- First gear in the drive that raises and lowers a mower's cutting unit.
- Sits on a gear motor's shaft: 4 mm with one flat, 1.5 mm from the axis, flat over the last 7.5 mm. No room for a screw or clip at its end.
- Drives an acetal spur gear: 44 teeth, each thinned by 0.15 mm for play, module 1, 20 degrees, 8 mm wide, on a parallel axis 32 mm away.
- Motor: 420 rpm, 0.06 N m rated, 0.12 at peak. A full stroke takes 18 s, a few times a week, both ways.
- Dry, inside a sealed chassis; no oiling after assembly.
- 20,000 a year.

The centre distance and the mating gear leave one tooth count: 2 x 32 / 1 - 44 = 20. At the peak torque the teeth carry 0.12 / 0.010 = 12 N. Over an 8 mm face, with a form factor of 0.32, bending is 12 / (8 x 1 x 0.32) = 5 MPa, so plastic is ample. Acetal moulds accurately and slides well, but against a gear of acetal too it wears faster and can squeak when dry. The teeth therefore get a smear of grease at assembly, which is enough for a few strokes a week.

Each tooth is thinned by 0.15 mm, which gives the pair 0.3 mm of play for moulding spread and swelling.

The bore is D-shaped, 3.95 mm with its flat at 1.47, a light press on the shaft that needs no other fixing. Moulded solid, the gear would sink and pull its teeth out of true. A ring-shaped pocket from one side, 5.5 mm deep, leaves about 2.2 mm of wall at the hub and under the teeth, joined by a 2.5 mm floor.

The model, in CadQuery:

```python
"""Lift pinion."""

import math
import cadquery as cq

MODULE = 1
PINION_TEETH = 20
GEAR_W = 8


def tan(degrees):
    return math.tan(math.radians(degrees))


def d_section(d, flat):
    """A shaft's section with one flat, flat from its axis."""
    half = math.sqrt((d / 2) ** 2 - flat ** 2)
    return (
        cq.Workplane("XY")
        .moveTo(flat, -half)
        .lineTo(flat, half)
        .threePointArc((-d / 2, 0), (flat, -half))
        .close()
    )


def teeth(count, backlash=0.3):
    """An involute spur gear's outline, 20 degrees, with a tooth on +x."""
    pitch = MODULE * count / 2
    base, tip, root = pitch * math.cos(math.radians(20)), pitch + MODULE, pitch - 1.25 * MODULE

    def flank(r, side, k=0):
        roll = math.acos(min(base / r, 1))
        a = 2 * math.pi * k / count + side * (
            (math.pi * MODULE - backlash) / (4 * pitch) + tan(20) - math.radians(20) - math.tan(roll) + roll
        )
        return r * math.cos(a), r * math.sin(a)

    start = max(base, root + 0.3)
    wheel = cq.Workplane("XY").moveTo(*flank(root, -1))
    for k in range(count):
        wheel = (
            wheel.lineTo(*flank(start, -1, k))
            .threePointArc(flank(pitch, -1, k), flank(tip, -1, k))
            .lineTo(*flank(tip, 1, k))
            .threePointArc(flank(pitch, 1, k), flank(start, 1, k))
            .lineTo(*flank(root, 1, k))
            .lineTo(*flank(root, -1, k + 1))
        )
    return wheel.close()


groove = (
    cq.Workplane("XZ")
    .polyline([(4.2, GEAR_W), (6.6, GEAR_W), (6.4, 2.5), (4.4, 2.5)])
    .close()
    .revolve(360, (0, 0, 0), (0, 1, 0))
)

pinion = (
    teeth(PINION_TEETH)
    .extrude(GEAR_W)
    .cut(groove)
    .cut(d_section(3.95, 1.47).extrude(GEAR_W))
)

result = pinion
```
